Please design the lining for one half of a steel cable drum, 2,400 a year, two to a robot. A 29 mm sleeved cable bundle rolls inside the drum on a 130 mm radius and rubs its wall as the robot turns, so it needs a smooth surface with no step to catch on.

Measure from the drum's axis and its front seam. The shell's inner radius is 160.5 mm, it is 204 mm high, and it stays round for 156° from the seam. An elastic adhesive holds the lining to it. A flat steel bar covers the seam inside. It is 20 mm wide, centred on the seam, with its inner face 154.2 mm from the axis. The lining must run over it and meet the lining of the other half there. A floor mat's top lies 1 mm above the shell's lower edge. Keep everything inside 146 mm radius free. The air ranges from workshop cool to 55 °C.

The seam bar is the only step in the drum, so the lining's shape follows from it. It starts as a flat, 31 mm long, on the bar's face. An 80 mm bend then leads it tangentially into the shell's 160.5 mm radius, and it ends 150° from the seam, before the shell stops being round.

It is 6 mm ABS sheet, sawn to a plain rectangle, as a laser would melt its edges and free hydrogen cyanide, and bent hot over a form. That needs no mould, and the plastic gives the sleeve a smooth track. At the bar the inner face is 148.2 mm from the axis, nearly 4 mm clear of the bundle.

The height is 200 mm, which leaves 2 mm at each edge of the shell and 1 mm over the mat. The shape is the same either way up, so one piece fits both halves.

ABS grows more than steel: over about 410 mm and 30 K the difference is 1 mm, half at each end. The lining therefore stops 0.5 mm short of the seam.

The model, in build123d:

```python
"""Cable guide. Z is the drum's axis, with z = 0 at half the lining's height. The seam lies toward -Y, so an angle of 60 here is 150 from the seam."""

import math
from build123d import *

class Sizes:
    """The named sizes of one feature."""

    grooves = undercuts = ()  # of a turned piece, outside and inside: diameter, from, to
    nose = funnel = 0  # its lead-in chamfers: outside at its first end, inside at its last
    cone = 0  # the length over which its second step rises from the first

    def __init__(self, **sizes):
        self.__dict__.update(sizes)


DRUM = Sizes(r=162, sheet=1.5, bottom=23, top=227, gap=3.5, flange_to=178, notch=48, notch_x=67, screw_y=167, screw_z=(84, 166))
GUIDE = Sizes(r=DRUM.r - DRUM.sheet, sheet=6, height=200, gap=0.5, blend=80, end=60)  # the lining on which the A1 cable loop slides; it covers the seam bar
SEAM = Sizes(width=20, strap=2, bar=6, bottom=4, top=200, bar_z=(26, 226), foot_z=12, screw_z=(36, 166))


def polar(r, angle):
    return r * math.cos(math.radians(angle)), r * math.sin(math.radians(angle))


SEAM_BAR_R = math.sqrt(GUIDE.r ** 2 - SEAM.width ** 2 / 4) - SEAM.bar  # its inner face
GUIDE_TURN = math.degrees(math.acos((SEAM_BAR_R - GUIDE.blend) / (GUIDE.r - GUIDE.blend)))  # from the lining's flat on that face into its round

centre = polar(GUIDE.r - GUIDE.blend, GUIDE_TURN - 90)
with BuildPart() as guide:
    with BuildSketch():
        with BuildLine():
            blends = [CenterArc(centre, GUIDE.blend - inset, -90, GUIDE_TURN) for inset in (0, GUIDE.sheet)]
            rounds = [CenterArc((0, 0), GUIDE.r - inset, GUIDE_TURN - 90, GUIDE.end + 90 - GUIDE_TURN) for inset in (0, GUIDE.sheet)]
            Polyline(blends[0] @ 0, (GUIDE.gap, -SEAM_BAR_R), (GUIDE.gap, GUIDE.sheet - SEAM_BAR_R), blends[1] @ 0)
            Line(rounds[0] @ 1, rounds[1] @ 1)
        make_face()
    extrude(amount=GUIDE.height / 2, both=True)

result = guide.part
```
